- Keeps fingers off the turning rollers of three dosing pumps, while staff can still see the tubes.
- Datum: the vertical hinge axis, and the lower end of the 326 mm high pocket in which the hinge sits.
- The surrounding bezel's front is 6 mm ahead of the axis. Its cheek stands 12 mm to one side of the axis; the pump bays reach 95 mm to the other.
- Tubes leave through notches in the bezel's sides, 57 mm high and 39 mm deep from its front, centred on the pumps at heights 58, 172 and 286 mm. Fingers pull the door's free edge there.
- The pumps' faces lie 15 mm behind the hinge axis. Their rollers turn 2 mm below the faces, on a 43 mm circle centred 41.5 mm to the bays' side of the axis.
- Two hinge blocks carry the door. Their front faces are 6.5 mm ahead of the axis, with M3 threads 14 and 22 mm from it, at heights 7.9 and 317.1 mm.
- Catch: a 6 × 3 mm magnet in the door meets one flush in the bezel, 100.5 mm from the axis at height 129 mm. The pair holds with about 6 N.
- Opens by about 100°.
- Wiped with 70% ethanol.
- 300 doors a year.

A flat clear sheet covers the front, so the door is 4 mm polycarbonate, routed to 111 × 324 mm with 5 mm corners. Polycarbonate does not shatter when the door is knocked.

A flat door alone would not keep fingers off the rollers: the tube notches open into 21.5 mm of space between door and pumps, and the rollers turn only 46 mm in from the bezel's side. So three clear polycarbonate rings are bonded to the door's back, 46 mm across and 18 mm long with 3 mm walls, one centred on each pump; they leave a gap of 3.5 mm, too narrow for a finger. As the door opens, their far edges swing on √(64.5² + 11.5²) = 65.5 mm, within the bays' 95 mm. The adhesive is a light-curing one, since solvent cement would leave stress in the polycarbonate for ethanol to crack.

The hinge edge ends 5 mm past the axis. The outer corner then swings on √(10.5² + 5²) = 11.6 mm and clears the cheek at 12 mm. That edge turns into the hinge pocket, so the door is 1 mm shorter than the pocket at each end. The free edge is 106 mm from the axis, beyond the catch.

The magnet's seat is 2.5 mm deep from behind. The 3 mm magnet stands 0.5 mm proud and bridges the gap to the bezel, and 1.5 mm of sheet in front keeps the outside smooth for wiping.

Four plain 3.4 mm holes take M3 screws with flat-seated heads. Countersunk heads would wedge the holes open, and ethanol can crack polycarbonate that is under tension.

CAD program (FreeCAD, mm):

```python
"""Pump door. X points forward and Z up. The brief's datum, the hinge axis at the pocket's lower end, lies at (481, 399, 68)."""

import FreeCAD as App
import Part
from FreeCAD import Vector

X = Vector(1, 0, 0)
NX = Vector(-1, 0, 0)
GAP = 0.5
NOSE_Y = 290
NOSE_X = 487
PUMP_Y = 357.5
PUMP_ZS = (126, 240, 354)
BAY_BELOW = 58
BAY_ABOVE = 40
DOOR_T, DOOR_YS, DOOR_ZS, DOOR_AXIS = 4, (NOSE_Y + 3, 404), (69, 393), (481, 399)
DOOR_BLOCK_H = 15.875
DOOR_SCREW_YS = (-14, -22)
CATCH = (NOSE_Y + 8.5, 197)
GUARD_D, GUARD_BORE, GUARD_L = 46, 40, 18  # ends 3.5 short of the pumps' faces, too narrow for a finger


def hole(at, way, d, depth):
    """A drilled hole with a flat floor."""
    return Part.makeCylinder(d / 2, depth, Vector(*at), way)


def guard_ring(z):
    """A ring bonded to the door's back, which keeps fingers off a pump's rollers."""
    at = Vector(NOSE_X + GAP, PUMP_Y, z)
    return Part.makeCylinder(GUARD_D / 2, GUARD_L, at, NX).cut(Part.makeCylinder(GUARD_BORE / 2, GUARD_L, at, NX))


HINGE_ZS = (PUMP_ZS[0] - BAY_BELOW, PUMP_ZS[2] + BAY_ABOVE)
DOOR_HOLES = [hole((NOSE_X + GAP, *CATCH), X, 6.1, 2.5)]
DOOR_BLOCK_ZS = (HINGE_ZS[0], HINGE_ZS[1] - DOOR_BLOCK_H - 1)
DOOR_SCREW_HOLES = [hole((NOSE_X + GAP + DOOR_T, DOOR_AXIS[1] + y, z + DOOR_BLOCK_H / 2), NX, 3.4, DOOR_T + 1) for z in DOOR_BLOCK_ZS for y in DOOR_SCREW_YS]

(y0, y1), (z0, z1) = DOOR_YS, DOOR_ZS
door = Part.makeBox(DOOR_T, y1 - y0, z1 - z0, Vector(NOSE_X + GAP, y0, z0))
door = door.makeFillet(5, [e for e in door.Edges if abs(e.Length - DOOR_T) < 1e-6])
door = door.fuse([guard_ring(z) for z in PUMP_ZS])
door = door.cut(DOOR_HOLES + DOOR_SCREW_HOLES)

result = door
Part.show(result)
```
